- A tool holder's flange presses this pin down and so opens an air valve below the gauging face.
- Datum: mouth of the valve seat, heights upwards. The gauging face is at 58.5 mm; with the valve shut, the pin must stand 3 mm above it.
- Lower end: pressed into a plastic poppet, in a 1.9 mm bore from 0.4 down to -4.6 mm.
- From the seat to 17.4 mm it passes a throat 3.2 mm wide, through which the air flows to a 4 mm side outlet centred at 14.5 mm. At least 6 mm² must stay open below the outlet.
- From 17.4 to 31 mm a reamed 2 mm hole guides it, without a seal.
- Near the face it passes a 2.3 mm hole.
- It moves 3 mm, with 2.1 N, for every part gauged. Wet with coolant. 40 a year.

From the bottom of the poppet's bore to 3 mm above the face is 4.6 + 58.5 + 3 = 66.1 mm, which is the pin's length. It is 1.97 mm thick, so it slides in the 2 mm guide with 0.03 of play and no seal to drag, and it presses into the 1.9 mm bore.

At full thickness it would leave only 5 mm² of the throat. A neck of 1.3 mm leaves π/4 × (3.2² - 1.3²) = 6.7 mm². The neck is 17 mm long and starts where the pin leaves the poppet. Its upper end lies level with the foot of the guide when the valve is shut, and the pin moves only downwards from there, so the neck never enters the guide. Ramps of 0.6 mm soften both its ends.

Flanges rub the tip, and coolant wets it, so the pin is sawn from 420 rod, hardened and ground. Both ends are chamfered 0.3 mm.

The part in CadQuery (millimetres):

```python
"""Start pin. Origin: the middle of its lower end, 4.6 below the mouth of the valve seat; z points up."""

import cadquery as cq

LEAD_IN = 0.3  # chamfer at both ends of the pin
HEIGHT = 80
FOOT_H = 3
BASE_Z = FOOT_H
TOP_Z = BASE_Z + HEIGHT
BLOCK_H = 16
BLOCK_Z = 11.5
VALVE_Z = BLOCK_Z + BLOCK_H
LOWER_SPIGOT_L = 3
THROAT_SEAT_D = 3.3
GUIDE_D = 2  # reamed H7, with no seal to drag: it lies behind the seat, and its leak of 0.4 l/min while open blows it clean
PIN_D = GUIDE_D - 0.03
PIN_PROUD = 3
PIN_NECK_D, PIN_NECK_L, PIN_NECK_RAMP = 1.3, 17, 0.6  # leaves 6.7 mm2 of the throat open
POPPET_TIP_D = 2.5
POPPET_BORE_DEPTH = 5
SEAT_Z = VALVE_Z - LOWER_SPIGOT_L
POPPET_TIP = (THROAT_SEAT_D - POPPET_TIP_D) / 2
PIN_Z = SEAT_Z + POPPET_TIP - POPPET_BORE_DEPTH
PIN_L = TOP_Z + PIN_PROUD - PIN_Z


def pin_neck():
    """The corners of the start pin's neck, which begins where the pin leaves the poppet."""
    low, high = POPPET_BORE_DEPTH, POPPET_BORE_DEPTH + PIN_NECK_L
    return [(PIN_D / 2, low), (PIN_NECK_D / 2, low + PIN_NECK_RAMP), (PIN_NECK_D / 2, high - PIN_NECK_RAMP), (PIN_D / 2, high)]


pin = (
    cq.Workplane("XZ")
    .polyline([
        (0, 0),
        (PIN_D / 2 - LEAD_IN, 0),
        (PIN_D / 2, LEAD_IN),
        *pin_neck(),
        (PIN_D / 2, PIN_L - LEAD_IN),
        (PIN_D / 2 - LEAD_IN, PIN_L),
        (0, PIN_L),
    ])
    .close()
    .revolve(360, (0, 0, 0), (0, 1, 0))
)

result = pin
```
